- Job: one of two identical lower arms in a car scissor jack; 400,000 a year.
- Datum: a 10 mm pin in the jack's base. The side joint's axis is parallel to it, 160 mm away.
- The side joint's pin is 24 mm thick on one side and 15 mm on the other, with 39.8 mm between its end stops.
- An upper arm 33.9 mm wide folds down between this arm's sides, from the open top.
- The second arm is the same piece turned end for end, on a pin 31.5 mm away. The two must turn through equal angles, from 5 to 58 degrees, by round teeth: nine to a full circle, 5.3 mm thick, on a 15.75 mm radius.
- When the jack is wound down, its saddle stands on one tooth of each lower arm, 18.4 mm above the base pin.
- A 4 mm toothed plate is welded on each outer face round the base pin. It covers a radius of 14 mm and needs three weld points.
- The base's walls are 48.1 mm apart, and its floor lies at least 23 mm below the pin.
- Compression up to 14.1 kN. Damp storage.

A channel folded from 2.5 mm S355 in a progressive die suits a long strut that another arm must fold into. It is 39.5 mm wide outside and 34.5 mm inside, so the upper arm has 0.3 mm a side.

The teeth of the two walls are cut half a pitch, 20 degrees, apart. Turned end for end, the arm then meshes with its own copy, and one die serves both. One ear has a hole for the 24 mm pin and the other for the 15 mm end.

The web stops short of the ears to leave room for the joint. There the two walls carry the load alone, at about 125 MPa, or 234 MPa with the bending from their offset. The web runs 7 mm past the base pin, which keeps the bend's notch away from that hole.

The ribs are pressed outward, since the upper arm fills the inside. Before welding, each wall has three cones, 1.2 mm high, that collapse under the toothed plate. A lip curls out along the free edge near the teeth.

CAD program (FreeCAD, mm):

```python
"""Lower arm, drawn as it is after welding.

Before that, each wall has three cones embossed outward for its toothed plate, which the welder presses flat.
They are not drawn: 1.2 high, 2.6 across the flat top, on a radius of 9.5 round the base pin. Counted from x
toward z, they stand at 0, 125 and 205 degrees on the wall at -Y, and at 0, 105 and 185 on the wall at +Y.
"""

import math

import FreeCAD as App
import Part
from FreeCAD import Vector

ARM = 160  # rivet to trunnion
MODULE, TEETH = 3.5, 9
PITCH_R = MODULE * TEETH / 2  # also half the spacing of the rivets
PIN_PLAY = 0.2  # of pins in holes that are punched before bending
ARM_T, BEND_R = 2.5, 2.5
LOWER_W = 39.5
LOWER_WEB = 14.5
WEB_FROM, WEB_TO = -7, 141  # the web runs on behind the rivet, which keeps the bend's notch away from the hole
EDGE_FROM, EDGE_TO = Vector(7.5, 0, 11), Vector(ARM, 0, 15)  # free edge of a lower wall
EAR_D, NECK_R = 38, 8
RELIEF = 3  # notches at the ends of the bends
TOOTH_R, GAP_DROP = 2.65, 0.35  # round teeth on the pitch circle; the gaps lie deeper, so that no tip bottoms
FIRST_TOOTH, LAST_LOBE, HALF_PITCH = 85, 205, 180 // TEETH  # degrees from x
LIP = [(0, 90), (10, 90), (23, 70), (36, 50), (49, 30), (62, 10)]  # place along the edge, and how far it is curled there
LOWER_RIB = {"x": 80, "z": 2.5, "l": 117, "w": 7.5, "h": 2.5}  # middle, flat top and height
RIB_R = 2
PILOT_D, PILOTS = 7, (9, 125.5)  # tooling holes
BASE_PIN = 10
TRUNNION_D, TAIL_D = 24, 15

foot = BEND_R + ARM_T - LOWER_WEB  # where the walls stand on the bends
ORIGIN, X, Y = Vector(0, 0, 0), Vector(1, 0, 0), Vector(0, 1, 0)


def polar(radius, angle):
    return Vector(radius * math.cos(math.radians(angle)), 0, radius * math.sin(math.radians(angle)))


def slot(centre, length, width, angle=0):
    """Face of a slot that lies along x, or is turned from there about y."""
    r = width / 2
    s = length / 2 - r
    edges = [
        Part.LineSegment(Vector(-s, 0, -r), Vector(s, 0, -r)),
        Part.Arc(Vector(s, 0, -r), Vector(s + r, 0, 0), Vector(s, 0, r)),
        Part.LineSegment(Vector(s, 0, r), Vector(-s, 0, r)),
        Part.Arc(Vector(-s, 0, r), Vector(-s - r, 0, 0), Vector(-s, 0, -r)),
    ]
    face = Part.Face(Part.Wire([edge.toShape() for edge in edges]))
    return face.rotated(ORIGIN, Y, angle).translated(centre)


def nearest_edge(shape, point):
    return min(shape.Edges, key=lambda edge: edge.CenterOfMass.distanceToPoint(point))


def toothed_edge(first, lobes):
    """Points of the arcs for a tooth at the angle first, a gap, a tooth and so on: ends and middles in turn."""
    def flank(tooth, way):
        centre = polar(PITCH_R, tooth)
        return centre + (polar(PITCH_R - GAP_DROP, tooth + way * HALF_PITCH) - centre).normalize() * TOOTH_R

    gap_r = (flank(0, 1) - polar(PITCH_R - GAP_DROP, HALF_PITCH)).Length
    points = [flank(first, -1)]
    for tooth in range(first, first + 360, 2 * HALF_PITCH):
        points += [polar(PITCH_R + TOOTH_R, tooth), flank(tooth, 1), polar(PITCH_R - GAP_DROP - gap_r, tooth + HALF_PITCH), flank(tooth + 2 * HALF_PITCH, -1)]
    return points[:2 * lobes + 1]


def lower_wall(side, journal):
    """An arm's wall. The two walls' teeth lie half a pitch apart, so the arm meshes with its own copy turned end for end."""
    first = FIRST_TOOTH + (HALF_PITCH if side > 0 else 0)
    teeth = toothed_edge(first, (LAST_LOBE - first) // HALF_PITCH + 1)
    start, end = teeth[0], teeth[-1]
    heel = Vector(WEB_FROM, 0, foot + RELIEF / 2)
    notch = [EDGE_FROM + Vector(0, 0, -RELIEF / 2), EDGE_FROM + Vector(-RELIEF, 0, -RELIEF / 2)]

    arcs = [Part.Arc(*points).toShape() for points in zip(teeth[::2], teeth[1::2], teeth[2::2])]
    lines = Part.makePolygon([end, heel, Vector(WEB_FROM, 0, foot), Vector(ARM, 0, foot), EDGE_TO, EDGE_FROM, *notch, start])
    wall = Part.Face(Part.Wire(arcs + lines.Edges)).extrude(Y * ARM_T)

    middle = Y * (ARM_T / 2)
    corners = [nearest_edge(wall, corner + middle) for corner in (end, heel, start, *notch)]
    wall = wall.makeFillet(ARM_T / 2, corners)

    ear = Part.makeCylinder(EAR_D / 2, ARM_T, Vector(ARM, 0, 0), Y)
    wall = wall.fuse(ear).removeSplitter()
    neck = nearest_edge(wall, Vector(WEB_TO, 0, EDGE_TO.z) + middle)
    wall = wall.makeFillet(NECK_R, [neck])

    holes = [
        Part.makeCylinder((BASE_PIN + PIN_PLAY) / 2, ARM_T, ORIGIN, Y),
        Part.makeCylinder((journal + PIN_PLAY) / 2, ARM_T, Vector(ARM, 0, 0), Y),
        slot(Vector(WEB_TO + RELIEF / 2, 0, foot - RELIEF / 2), 2 * RELIEF, RELIEF, 90).extrude(Y * ARM_T),
    ]
    return wall.cut(holes).translated(Y * (side * (LOWER_W - ARM_T) / 2 - ARM_T / 2))


def rounded_bar(inset):
    bar = Part.makeBox(
        WEB_TO - WEB_FROM, LOWER_W - 2 * inset, 2 * (LOWER_WEB - inset),
        Vector(WEB_FROM, inset - LOWER_W / 2, inset - LOWER_WEB),
    )
    return bar.makeFillet(BEND_R + ARM_T - inset, [edge for edge in bar.Edges if edge.BoundBox.XLength > 1])


# web and bends
above = Part.makeBox(WEB_TO - WEB_FROM, LOWER_W, 2 * LOWER_WEB, Vector(WEB_FROM, -LOWER_W / 2, foot))
pilots = [Part.makeCylinder(PILOT_D / 2, LOWER_WEB, Vector(x, 0, -LOWER_WEB - 1)) for x in PILOTS]
arm = rounded_bar(0).cut(rounded_bar(ARM_T)).cut(above).cut(pilots)

arm = arm.fuse([lower_wall(side, journal) for side, journal in ((-1, TRUNNION_D), (1, TAIL_D))])

# ribs pressed outward
root_depth = ARM_T / 2  # a rib starts inside the sheet
rib = slot(
    Vector(LOWER_RIB["x"], root_depth - LOWER_W / 2, LOWER_RIB["z"]),
    LOWER_RIB["l"] + 2 * LOWER_RIB["h"],
    LOWER_RIB["w"] + 2 * LOWER_RIB["h"],
).extrude(Y * -(LOWER_RIB["h"] + root_depth))
top = min(rib.Faces, key=lambda face: face.CenterOfMass.y)
rib = rib.makeChamfer(LOWER_RIB["h"], top.Edges)
top = min(rib.Faces, key=lambda face: face.CenterOfMass.y)
rib = rib.makeFillet(RIB_R, top.Edges)
far_rib = rib.mirror(ORIGIN, Y)
hollows = [rib.translated(Y * ARM_T), far_rib.translated(Y * -ARM_T)]
arm = arm.fuse([rib, far_rib]).cut(hollows)

# lip, curled out along the free edge, fading toward the ear
root = App.Placement(
    EDGE_FROM + Y * (LOWER_W / 2 + BEND_R),
    App.Rotation(X, EDGE_TO - EDGE_FROM),
)
sections = []
for place, angle in LIP:
    inner, outer = [
        [root.multVec(X * place + Vector(0, p.x, p.z)) for p in (polar(r, 180 - a) for a in (0, angle / 2, angle))]
        for r in (BEND_R, BEND_R + ARM_T)
    ]
    sections.append(Part.Wire([
        Part.Arc(*inner).toShape(),
        Part.makeLine(inner[2], outer[2]),
        Part.Arc(outer[2], outer[1], outer[0]).toShape(),
        Part.makeLine(outer[0], inner[0]),
    ]))
lip = Part.makeLoft(sections, True, True)

result = arm.fuse([lip, lip.mirror(ORIGIN, Y)]).removeSplitter()
Part.show(result)
```
